Inside a prosthetic forearm, a spring unit pulls a cord that closes the hand. The clevis joins the two: it is screwed to the spring unit and carries the sheave that the cord turns back on. Distances run forward from its rear face.
- Rear: an M4 screw on the axis reaches 6.5 mm past the face and clamps a tube, 5 mm outside, against it.
- Sheave: 9 mm across, 3.2 mm wide, with a groove 7.5 mm across for a 1.5 mm cord, on a pin 4 mm across and 10 mm long.
- Front: both strands run forward into a tube of 9.6 mm bore, whose end at 20 mm stops the clevis when the hand is open.
- Around it slides a ring with a 12.6 mm bore, put on from the front. When a thick object keeps the hand open, the ring can draw back off the rear end, up to 8 mm clear of it, and then returns.
- Pull: up to 280 N in use, a million times; 538 N must be survived.
- Damp, with some sweat. Build rate is 120 a year.

The clevis puts a screw thread and a cross pin into a 12 mm rod, under a pull that comes back a million times. I turn it from aluminium 6061-T6, since the M4 thread is cut straight into it, and mill the fork. Hard anodising protects the surface that the ring slides over.

It is 20 mm long, to meet its stop. The sheave's axis lies at 15 mm, so the rim stays 0.5 mm inside the end. The slot is 3.6 mm wide, which gives the sheave 0.2 mm a side. Its floor at 9.45 mm clears the cord by 0.3 mm and leaves more thread than the screw uses.

The pin is pressed into a 3.97 mm bore with 3.2 mm in each cheek: 538 / (2 x 3.2 x 4) = 21 MPa. Both ends are chamfered 0.5 mm: the front one has to enter the ring at assembly, and the rear one whenever the ring comes back from behind the clevis.

CAD program (OpenSCAD, mm):

```openscad
// Clevis. Tapped for the spring screw, and forked for the sheave that the hand cord runs round.

$fn = 96;
eps = 0.001;

MAIN_CORD_D = 1.5;
DOWEL_HOLE = 3.97;
CLEVIS_D = 12;
CLEVIS_L = 20;
CLEVIS_EDGE = 0.5;
CLEVIS_THREAD = [4, 0.7];
SHEAVE_AT = 15;
SHEAVE_SIZE = [4.1, 7.5, 9, 3.2];
CAGE_PLAY = 0.3;
JOINT_PLAY = 0.4;
CLEVIS_SLOT = SHEAVE_SIZE[3] + JOINT_PLAY;
CLEVIS_FLOOR = SHEAVE_AT - SHEAVE_SIZE[1] / 2 - MAIN_CORD_D - CAGE_PLAY;

module chamfered_rod(d, l, edge) {
    rotate_extrude()
        polygon([
            [0, 0],
            [d / 2 - edge, 0],
            [d / 2, edge],
            [d / 2, l - edge],
            [d / 2 - edge, l],
            [0, l]
        ]);
}

module clevis() {
    difference() {
        chamfered_rod(CLEVIS_D, CLEVIS_L, CLEVIS_EDGE);

        translate([0, 0, -eps])
            cylinder(d = CLEVIS_THREAD[0], h = CLEVIS_FLOOR + 2 * eps);

        translate([-CLEVIS_SLOT / 2, -CLEVIS_D, CLEVIS_FLOOR])
            cube([CLEVIS_SLOT, 2 * CLEVIS_D, CLEVIS_L]);

        translate([0, 0, SHEAVE_AT])
            rotate([0, 90, 0])
                cylinder(d = DOWEL_HOLE, h = 2 * CLEVIS_D, center = true);
    }
}

clevis();
```
